All supply lines of a robot plug in at one place on its base. This plate closes the end of a short box neck there and holds the sockets.

- Neck: steel box tube, 120 wide x 160 high outside, 5 mm wall.
- Power socket: flange 43 x 114 mm, four M4 at 32 x 103 mm; its insert, 28 x 78 mm, reaches 14 mm behind the flange.
- Signal socket: flange 43 x 94 mm, four M4 at 32 x 83 mm; insert 28 x 58 mm, equally deep.
- Air fitting: M16 x 1.5 thread, 19 mm hexagon.
- Plugs are pushed in and pulled out by hand, in a dusty hall. The back cannot be reached with a spanner.
- 100 plates a year.

With no spanner behind the plate, every screw needs its thread in the plate itself. That settles 6 mm S235: it gives an M4 more than eight turns, and it welds to the neck.

The plate is 134 x 174 mm, 7 mm larger than the neck all round, so there is a ledge for the weld. The sockets stand upright side by side, 54 mm between centres, which leaves 11 mm between their flanges. Both sit 12 mm above the middle to make room for the air fitting, 60 mm below it; its hexagon clears the power socket's flange by nearly 8 mm.

The cut-outs, 36 x 86 and 36 x 66 mm, clear the inserts by 4 mm all round and leave an 18 mm web between them. Outline and cut-outs are laser-cut, then the holes are drilled and tapped.

CAD program (CadQuery, mm):

```python
"""Socket plate."""

import cadquery as cq


def grid_of(us, vs):
    return [(u, v) for u in us for v in vs]


def both(size, middle=0):
    return (middle - size, middle + size)


NECK_W = 120
NECK_H = 160
SOCKET_T = 6
# (at, screws): heavy-duty connectors of two sizes, so that neither plug fits the other's socket
POWER_SOCKET, SIGNAL_SOCKET = ((-27, 12), 103), ((27, 12), 83)  # sizes 16B and 10B
SOCKETS = (POWER_SOCKET, SIGNAL_SOCKET)
AIR_INLET = (0, -60)


def about(centres, points):
    return [(a + u, b + v) for a, b in centres for u, v in points]


def socket_holes(screws):
    return grid_of(both(16), both(screws / 2))


def socket_bolts():
    return [hole for at, screws in SOCKETS for hole in about([at], socket_holes(screws))]


def rounded_plate(at, width, height, radius):
    return (
        cq.Workplane("YZ")
        .center(*at)
        .rect(width, height)
        .extrude(-SOCKET_T)
        .edges("|X")
        .fillet(radius)
    )


plate = rounded_plate((0, 0), NECK_W + 14, NECK_H + 14, 12)
for at, screws in SOCKETS:
    plate = plate.cut(rounded_plate(at, 36, screws - 17, 3))

front = cq.Workplane("YZ")
plate = plate.copyWorkplane(front).pushPoints(socket_bolts()).hole(4)
plate = plate.copyWorkplane(front).pushPoints([AIR_INLET]).hole(16)

result = plate
```
